Inside the tube of a desk calendar, two drums sit either side of a fixed bearing that also anchors the tube to its stand. Distances are from the tube's middle.

- The tube is bored to 28 mm from its end down to x = 12, where a shoulder narrows it to 27 mm.
- An M3 stud enters radially at x = 15 through a 3.4 mm hole in the tube. It reaches 7 mm into the bearing and pulls with about 670 N.
- A 4 mm shaft turns through the middle.
- A felt ring, 25 mm across with a 16 mm hole, is glued to each face; the drums rub on these.
- Windows in the tube end at x = 10.6 and begin again at x = 19. Bearing and felts (0.45 mm each when squeezed) must stay out of sight.
- Pushes of 100 N along the axis end here.
- 6,000 a year.

Free-cutting brass suits a part that is all turning, drilling and tapping, and a steel shaft runs well in it. The rim and the bore are cut in one chucking, so they share an axis.

The rim is 27.95 mm, an easy slide into the 28 mm bore. A 0.2 mm chamfer keeps its edge off the corner of the shoulder. The thickness is 6 mm, from x = 12 to 18, which centres the stud and leaves 1.5 mm of metal on each side of the thread. With the felts it spans x = 11.55 to 18.45, hidden between the windows.

The thread is 8 mm deep for 7 mm of stud, and its drilling stops at 10 mm, 1.9 mm short of the bore. Its mouth is countersunk to 3.8 mm, so the stud finds it through the tube's hole. The shaft's bore is 4.1 mm.

The model, in FreeCAD:

```python
"""Disc: the bearing, centred on its own origin, 15 mm from the tube's middle.

Here z runs along the tube, and x points out of the stud's hole.
"""

import FreeCAD as App
import Part
from FreeCAD import Vector

SEAT_D = 28  # the tube's bore, down to a shoulder that stops the disc
BEARING_D = 4.1
DISC_D = SEAT_D - 0.05
DISC_T = 6
DISC_CHAMFER = 0.2
TAP_DRILL_D, TAP_DRILL_DEPTH, TAP_DEPTH, TAP_MOUTH_D = 2.5, 10, 8, 3.8  # M3, countersunk
SCREW_D = 3

bottom = Vector(0, 0, -DISC_T / 2)
disc = Part.makeCylinder(DISC_D / 2, DISC_T, bottom)
circles = [e for e in disc.Edges if isinstance(e.Curve, Part.Circle)]
disc = disc.makeChamfer(DISC_CHAMFER, circles)
disc = disc.cut(Part.makeCylinder(BEARING_D / 2, DISC_T, bottom))

rim = Vector(DISC_D / 2, 0, 0)
inward = Vector(-1, 0, 0)
thread = Part.makeCylinder(SCREW_D / 2, TAP_DEPTH, rim, inward)
mouth = Part.makeCone(TAP_MOUTH_D / 2, 0, TAP_MOUTH_D / 2, rim, inward)  # 90 degrees
drill = Part.makeCylinder(TAP_DRILL_D / 2, TAP_DRILL_DEPTH, rim, inward)
disc = disc.cut(thread).cut(mouth).cut(drill)

result = disc
Part.show(result)
```
